- Job: separate the upper and lower tiers of drives at the front of a disk shelf, and tie the two side walls at mid-height. The drives rest on ribs, not on this part.
- Datum: centre line, mouth of the bays, mid-height of the slots below.
- Three dividers, at 0 and ±109.5 mm, have slots 1.4 mm high, open at the front and 48.2 mm deep. The side guides' ribs are slotted alike.
- Side guides: faces at ±217.5 mm. A slit from the mouth to 26.3 mm back leads through each guide to a space 1.6 mm wide against the wall, open down to 24.5 mm below the datum.
- Walls: inner faces at ±220.8 mm, each with a 3.3 mm hole 20 mm back and 17.5 mm down. Opposite it, a 5.6 mm hole through the side guide gives room for a rivet's blind end.
- Carriers pass 1.9 mm above and below the datum.
- It goes in from the front, after the dividers. Dry indoor air.
- 20,000 a year.

Since the ribs carry the drives, a strip is enough. It reaches from 8 mm before the mouth to 48 mm behind it, the full depth of the slots. Galvanised steel 1.2 mm thick leaves 0.1 mm above and below in the slots, and a progressive die makes it in one piece.

The strip ends 0.2 mm short of each guide's face. Only a tab 13 mm wide goes on through the slit, turns down behind the guide and lies flat on the wall. It reaches 24 mm down, so that its rivet hole meets the one in the wall with metal all round. The tab slides in with the deck, and one rivet a side then holds it.

Four beads, 98 x 9 mm, stiffen the strip between the dividers. They rise 0.6 mm, which leaves 0.7 mm under the carriers. Small lips turn down at the two front corners.

The model, in CadQuery:

```python
"""Deck. About its middle plane."""

import cadquery as cq

HEIGHT = 177
T = 1.2
MID = HEIGHT / 2
WALL = 222  # outside of each wall
INNER = WALL - T
RIVET_HOLE = 3.3
DECK_RIVET = (20, MID - 17.5)
COLUMN = 109.5
BAYS_X = [(k - 1.5) * COLUMN for k in range(4)]
WEB = 3
GUIDE_X = 2 * COLUMN - WEB / 2
BEADS, BEAD_L, BEAD_H = ((34.5, 9), (68, 21)), 98, 0.6
DECK_Y, DECK_TAB = (-8, 48), (13, 26)
DECK_DROP = 24


def bent(y, start, outside, bottom, depth):
    """Sheet bent down at its outer end, from y to the front; the inside radius is one thickness."""
    return (
        cq.Workplane("XZ", origin=(0, y, 0))
        .moveTo(start, T / 2)
        .lineTo(outside - 2 * T, T / 2)
        .tangentArcPoint((outside, -1.5 * T), relative=False)
        .lineTo(outside, bottom)
        .lineTo(outside - T, bottom)
        .lineTo(outside - T, -1.5 * T)
        .tangentArcPoint((outside - 2 * T, -T / 2), relative=False)
        .lineTo(start, -T / 2)
        .close()
        .extrude(depth)
    )


def emboss(body, points, size, h, t, r=2):
    """Flat-topped forms with walls at 45 degrees, raised from the top of the sheet."""
    outline = cq.Sketch().rect(size[0] + 2 * h, size[1] + 2 * h).vertices().fillet(r + h)
    form = cq.Workplane("XY").placeSketch(outline).extrude(h, taper=45)
    for px, py in points:
        body = body.union(form.translate((px, py, t / 2)))
        body = body.cut(form.translate((px, py, -t / 2)))
    return body


x = GUIDE_X - 0.2

plate = (
    cq.Workplane("XY", origin=(0, 0, -T / 2))
    .polyline([
        (0, DECK_Y[0]),
        (x - 1.5, DECK_Y[0]),
        (x - 1.5, 1),
        (x, 1),
        (x, DECK_Y[1]),
        (0, DECK_Y[1]),
    ])
    .close()
    .extrude(T)
)

rivet_hole = (
    cq.Workplane("YZ", origin=(INNER, 0, 0))
    .center(DECK_RIVET[0], DECK_RIVET[1] - MID)
    .circle(RIVET_HOLE / 2)
    .extrude(-T)
)
tab = bent(DECK_TAB[1], x, INNER, -DECK_DROP, DECK_TAB[1] - DECK_TAB[0]).cut(rivet_hole)

lip = (
    bent(-1, x - 1.5, x + 1.2 + T / 2, -6, -1 - DECK_Y[0])
    .edges("|X and <Z")
    .fillet(3)
)

deck = plate.union(tab).union(lip).mirror("YZ", union=True)
deck = emboss(deck, [(bay, BEADS[0][0]) for bay in BAYS_X], (BEAD_L, BEADS[0][1]), BEAD_H, T)

result = deck
```
